Top cover of a desktop tube audio unit. Datum: middle of its rim; x right, y back, z up, mm.

- Base plate inside the rim: x ±98, y -67 to 61, z 0 to 1.5; M3 screws from below at x ±94, y -50 and 46. Its rear flange: x ±90, outer face y 59, top z 42. Switch and plugs need access at x -78 (z 10 to 39) and x 78 (z 7 to 16).
- Eight potentiometers at x ±21.75, ±65.25, y -13, -46: body tops z 45, M7 bushes 5 long, nuts 2 thick. Their board's top, z 35, needs an M3 fixing at (79, 29).
- Display 75 x 28 x 2.5 on 0.5 tape, centre (1.5, 45.5); its 11 wide tail drops at x 66. A 200 x 33 lens covers it, front edge y 29.
- Tubes below y -2 to 41, top z 40: visible, 900 mm² air outlet.
- 150 N palm at the centre.
- Within 225 x 150 x 55, under 0.5 kg; 2,500 yearly.

A pocket, a ledge, bosses and a stiff deck in one piece call for a casting. A380 aluminium gives about 0.4 kg; zinc would give 0.95.

Walls are 2.5 mm and the deck 3 mm. Draft is 1.5 degrees at the sides, 3 at the rear, and the front slopes 10. The two rear notches run down to the rim, so the die needs no slides. The four bosses for the base's screws join the side walls.

Each bush hole is 7.5 mm, which lets eight soldered bushes enter together. A 1 mm recess round it leaves 2 mm of deck, so the nut gets full thread with 1 mm of bush to spare.

The display's pocket is 3 mm deep, so the module ends flush. A pad underneath keeps its floor 1.8 mm thick. A shallow channel leads the tail to its slot.

Over the tubes, 78 milled slots of 6 x 2.5 mm open 1,065 mm². The palm puts about 80 MPa into their webs, half of yield.

The part in CadQuery (millimetres):

```python
"""Housing."""

import cadquery as cq
from math import copysign, radians, tan

WIDTH, DEPTH = 200, 124  # the top face
HEIGHT = 48
FRONT_SLOPE = 10
SIDE_DRAFT, REAR_DRAFT, POCKET_DRAFT = 1.5, 3, 5
WALL, ROOF, INNER_R = 2.5, 3, 1
CORNER_R, EDGE_R = 1.5, 0.4
BAND_FRONT, BAND_REAR, BAND_DROP = 6.5, 29, 0.8  # sunk band of the grille
SLOT_L, SLOT_W, SLOT_ANGLE = 6, 2.5, 45
SLOT_COLUMNS, SLOT_ROWS, SLOT_PITCH_X, SLOT_PITCH_Y = 26, 3, 5.85, 6
GRILLE_Y = (BAND_FRONT + BAND_REAR) / 2
KNOB_PITCH_X, KNOB_PITCH_Y, KNOBS_Y = 43.5, 33, -29.5
KNOBS = [((i - 1.5) * KNOB_PITCH_X, KNOBS_Y + j * KNOB_PITCH_Y / 2) for j in (1, -1) for i in range(4)]
RECESS_D, RECESS_DEPTH = 17, 1
BUSH_HOLE = 7.5  # for an M7 x 0.75 bush, with play for eight on one board
LEDGE_W, LEDGE_H = 1.5, 1.5  # the lens is laid against it
BOSS_D, BOSS_X, BOSS_YS = 6.5, 94, (-50, 46)
BOSSES = [(s * BOSS_X, y) for s in (-1, 1) for y in BOSS_YS]
TAP_DRILL, TAP_DEPTH, DRILL_DEPTH = 2.5, 6, 8  # M3
POWER_X, USB_X = -78, 78
NOTCH_W, NOTCH_R, NOTCHES = 18, 2, ((POWER_X, 41), (USB_X, 18))  # rear openings: place, height
LENS_W = DEPTH / 2 - BAND_REAR
LENS_Y = BAND_REAR + LENS_W / 2
TAPE_T = 0.5
DISPLAY_L = 75
DISPLAY_W = 28
DISPLAY_T = 2.5
DISPLAY_X = 1.5  # the module is longer at the end with its driver and tail
POCKET_PLAY, POCKET_FLOOR = 0.6, 1.8  # the pocket locates the display, flush with the deck
POCKET_L, POCKET_W, POCKET_DEPTH = DISPLAY_L + 2 * POCKET_PLAY, DISPLAY_W + 2 * POCKET_PLAY, DISPLAY_T + TAPE_T
TAIL_X, TAIL_W, CHANNEL_DEPTH = 66, 15, 1.2  # the 11 wide tail runs under the lens to a deburred slot
POT_H = 10
SHEET = 1.5
FLANGE_Y = 59
ARM_SCREW = (79, 29)
POT_Z = HEIGHT - ROOF - POT_H
TAPPED = [*[(x, y, SHEET) for x, y in BOSSES], (*ARM_SCREW, POT_Z)]


def run(angle, rise=HEIGHT):
    return rise * tan(radians(angle))


def rounded_rect(length, width, radius):
    return cq.Sketch().rect(length, width).vertices().fillet(radius)


def drafted_block(inset, top):
    """The case's tapered block, set in from its outer faces."""
    x, y, drop = WIDTH / 2 - inset, DEPTH / 2 - inset, HEIGHT - top
    foot = x + run(SIDE_DRAFT)
    head = foot - run(SIDE_DRAFT, top)
    sides = (
        cq.Workplane("XZ")
        .polyline([(-foot, 0), (foot, 0), (head, top), (-head, top)])
        .close()
        .extrude(DEPTH, both=True)
    )
    return (
        cq.Workplane("YZ")
        .polyline([
            (-y - run(FRONT_SLOPE), 0),
            (y + run(REAR_DRAFT), 0),
            (y + run(REAR_DRAFT, drop), top),
            (-y - run(FRONT_SLOPE, drop), top),
        ])
        .close()
        .extrude(WIDTH, both=True)
        .intersect(sides)
        .edges("not(<Z or >Z)")
        .fillet(CORNER_R)
    )


def lens_ledge():
    front, low, high = BAND_REAR - LEDGE_W, HEIGHT - BAND_DROP, HEIGHT + LEDGE_H
    lean = run(POCKET_DRAFT, LEDGE_H)
    end = WIDTH / 2 - CORNER_R
    foot, head = end + run(POCKET_DRAFT, BAND_DROP), end - lean
    ends = (
        cq.Workplane("XZ")
        .polyline([(-foot, low), (foot, low), (head, high), (-head, high)])
        .close()
        .extrude(DEPTH, both=True)
    )
    return (
        cq.Workplane("YZ")
        .polyline([
            (front, HEIGHT),
            (front - BAND_DROP, low),  # its foot runs out into the band
            (front + 2 * LEDGE_W, low),
            (front + 2 * LEDGE_W, HEIGHT),
            (BAND_REAR, HEIGHT),
            (BAND_REAR - lean, high),
            (front + lean, high),
        ])
        .close()
        .extrude(WIDTH, both=True)
        .edges(cq.selectors.BoxSelector((-1, front - 0.1, HEIGHT - 0.1), (1, BAND_REAR + 0.1, HEIGHT + 0.1)))
        .fillet(INNER_R / 2)
        .intersect(ends)
    )


def housing_outside():
    """What the die's cavity forms."""
    band = (
        cq.Workplane("YZ")
        .polyline([
            (BAND_FRONT, HEIGHT),
            (BAND_FRONT + BAND_DROP, HEIGHT - BAND_DROP),
            (BAND_REAR - BAND_DROP, HEIGHT - BAND_DROP),
            (BAND_REAR, HEIGHT),
        ])
        .close()
        .extrude(WIDTH, both=True)
    )
    outside = drafted_block(0, HEIGHT).faces(">Z").edges().fillet(EDGE_R).cut(band).union(lens_ledge())
    for x, length, width, depth in (
        (TAIL_X / 2, TAIL_X + 2 * SLOT_W, TAIL_W + SLOT_W, CHANNEL_DEPTH),
        (DISPLAY_X, POCKET_L, POCKET_W, POCKET_DEPTH),
    ):
        pocket = (
            cq.Workplane("XY", origin=(x, LENS_Y, HEIGHT))
            .placeSketch(rounded_rect(length, width, INNER_R))
            .extrude(-depth, taper=POCKET_DRAFT)
            .faces("<Z")
            .edges()
            .fillet(INNER_R / 2)
        )
        outside = outside.cut(pocket)
    return outside


def housing_inside():
    """What the die's core forms: the room, less the screw bosses and the pad under the display, and the rear openings."""
    under = HEIGHT - ROOF
    plan = (
        cq.Sketch()
        .rect(WIDTH - 2 * WALL + 2 * run(SIDE_DRAFT, HEIGHT - SHEET), 2 * DEPTH)
        .push([(x + copysign(BOSS_D, x), y) for x, y in BOSSES])
        .slot(2 * BOSS_D, BOSS_D, mode="s")
        .reset()
        .vertices("<X or >X")
        .fillet(WALL)
    )
    room = (
        cq.Workplane("XY", origin=(0, 0, SHEET))
        .placeSketch(plan)
        .extrude(under - SHEET, taper=SIDE_DRAFT)
        .union(cq.Workplane("XY").box(2 * WIDTH, 2 * DEPTH, SHEET, centered=(True, True, False)))
        .intersect(drafted_block(WALL, under))
        .cut(
            cq.Workplane(
                obj=cq.Solid.makeCone(
                    BOSS_D / 2, BOSS_D / 2 + run(REAR_DRAFT, POT_H), POT_H, cq.Vector(*ARM_SCREW, POT_Z)
                )
            )
        )
        .faces(">Z")
        .edges()
        .fillet(INNER_R)
    )

    pad_h = POCKET_DEPTH + POCKET_FLOOR - ROOF
    pad = (
        cq.Workplane("XY", origin=(DISPLAY_X, DEPTH / 2, under))
        .placeSketch(rounded_rect(POCKET_L + 2 * ROOF, DEPTH - 2 * LENS_Y + POCKET_W + 2 * ROOF, 2 * WALL))
        .extrude(-pad_h, taper=60)
    )
    pad_rear = (DISPLAY_X, DEPTH / 2 - WALL + run(REAR_DRAFT, ROOF + pad_h), under - pad_h)
    room = room.cut(pad).edges("|X").edges(cq.selectors.NearestToPointSelector(pad_rear)).fillet(INNER_R)

    for x, height in NOTCHES:
        foot = NOTCH_W / 2 + run(SIDE_DRAFT, height)
        notch = (
            cq.Workplane("XZ", origin=(x, FLANGE_Y, 0))
            .polyline([(-foot, 0), (foot, 0), (NOTCH_W / 2, height), (-NOTCH_W / 2, height)])
            .close()
            .extrude(-4 * WALL)
            .edges("|Y and >Z")
            .fillet(NOTCH_R)
        )
        room = room.union(notch)
    return room


outside, inside = housing_outside(), housing_inside()
housing = (
    outside.cut(inside)
    .copyWorkplane(cq.Workplane("XY", origin=(0, 0, HEIGHT)))
    .pushPoints(KNOBS)
    .cboreHole(BUSH_HOLE, RECESS_D, RECESS_DEPTH, 2 * ROOF)
    .copyWorkplane(cq.Workplane("XY", origin=(0, GRILLE_Y, HEIGHT)))
    .rarray(SLOT_PITCH_X, SLOT_PITCH_Y, SLOT_COLUMNS, SLOT_ROWS)
    .slot2D(SLOT_L, SLOT_W, SLOT_ANGLE)
    .cutBlind(-2 * ROOF)
    .copyWorkplane(cq.Workplane("XY", origin=(TAIL_X, LENS_Y, HEIGHT)))
    .slot2D(TAIL_W, SLOT_W, 90)
    .cutBlind(-2 * ROOF)
)
for place in TAPPED:
    housing = housing.cut(cq.Workplane("XY", origin=place).circle(1.5).extrude(TAP_DEPTH))
    housing = housing.cut(cq.Workplane("XY", origin=place).circle(TAP_DRILL / 2).extrude(DRILL_DEPTH))

result = housing
```
